A small diaphragm pump has to hang low between the landing legs of a spraying drone, and this part carries it. Two level 12 mm tubes run along y at x = ±60; your part lies on top of them. The origin is midway between the tubes, above the pump's centre.

Each tube is drilled upright for M3 bolts at y = ±24, put in from below. The pump hangs underneath by M4 threads in its foot at x = ±28, y = ±24. A plastic hose tee stands on top, held by one M3 screw from above at (0, 34).

The pump weighs 0.39 kg and shakes a little. Allow 3 g for a hard landing. Spray, mud and rinsing. The pump must come off without holding nuts. 1,000 a year.

At 3 g the pump weighs 0.39 x 9.81 x 3 = 11.5 N, so a flat sheet is enough and needs no tool. I laser-cut it from 2 mm 6061-T6 and anodise it against the spray.

The sheet is 134 x 76 mm and reaches just past the tubes. It is shifted 6 mm toward the tee, whose screw lies 34 mm out. Between the pump's screws the bending is 5.75 x 32 = 184 N mm. Across the 67 mm left beside the two holes that makes about 4 MPa.

Five 4.2 mm holes take self-clinching M3 nuts, four over the tubes and one for the tee. Each M3 screw can then be turned without holding its nut. The pump's own screws pass down through four 4.5 mm holes into its foot, so it can be changed with the plate in place. Two slots, 46 x 8 mm, lie outside the pump's screws.

CAD program (FreeCAD, mm):

```python
"""Pump plate."""

import FreeCAD as App
import Part
from FreeCAD import Vector

M4_CLEAR = 4.5
TEE_LUG = 12
PLATE_T = 2
STRUT_X = 60
PUMP_PLATE = (134, 76)
PLATE_SHIFT = 6
PUMP_BOLT_Y = 24
PUMP_SCREWS = (28, 24)
MAIN_TEE_AT = (-12, 22)


def four(x, y):
    return [(i * x, j * y) for i in (-1, 1) for j in (-1, 1)]


def hole(x, y, diameter):
    return Part.makeCylinder(diameter / 2, PLATE_T, Vector(x, y, 0))


def slot(x, length, width):
    r = width / 2
    y = length / 2 - r
    a, b = Vector(x - r, -y, 0), Vector(x - r, y, 0)
    c, d = Vector(x + r, y, 0), Vector(x + r, -y, 0)
    outline = Part.Wire([
        Part.LineSegment(a, b).toShape(),
        Part.Arc(b, Vector(x, y + r, 0), c).toShape(),
        Part.LineSegment(c, d).toShape(),
        Part.Arc(d, Vector(x, -y - r, 0), a).toShape(),
    ])
    return Part.Face(outline).extrude(Vector(0, 0, PLATE_T))


CLINCH = {3: (4.2, 6.3, 1.5), 4: (5.4, 7.9, 2)}  # a self-clinching nut's hole, body and height
CLINCH_HOLE = CLINCH[3][0]
TEE_SCREW_AT = (MAIN_TEE_AT[0] + TEE_LUG, MAIN_TEE_AT[1] + TEE_LUG)

plate = Part.makeBox(*PUMP_PLATE, PLATE_T,
                     Vector(-PUMP_PLATE[0] / 2, PLATE_SHIFT - PUMP_PLATE[1] / 2, 0))
plate = plate.makeFillet(6, [e for e in plate.Edges if e.BoundBox.ZLength > PLATE_T / 2])

cuts = [hole(x, y, CLINCH_HOLE) for x, y in [TEE_SCREW_AT, *four(STRUT_X, PUMP_BOLT_Y)]]
cuts += [hole(x, y, M4_CLEAR) for x, y in four(*PUMP_SCREWS)]
cuts += [slot(x, 46, 8) for x in (-46, 46)]

result = plate.cut(cuts)
Part.show(result)
```
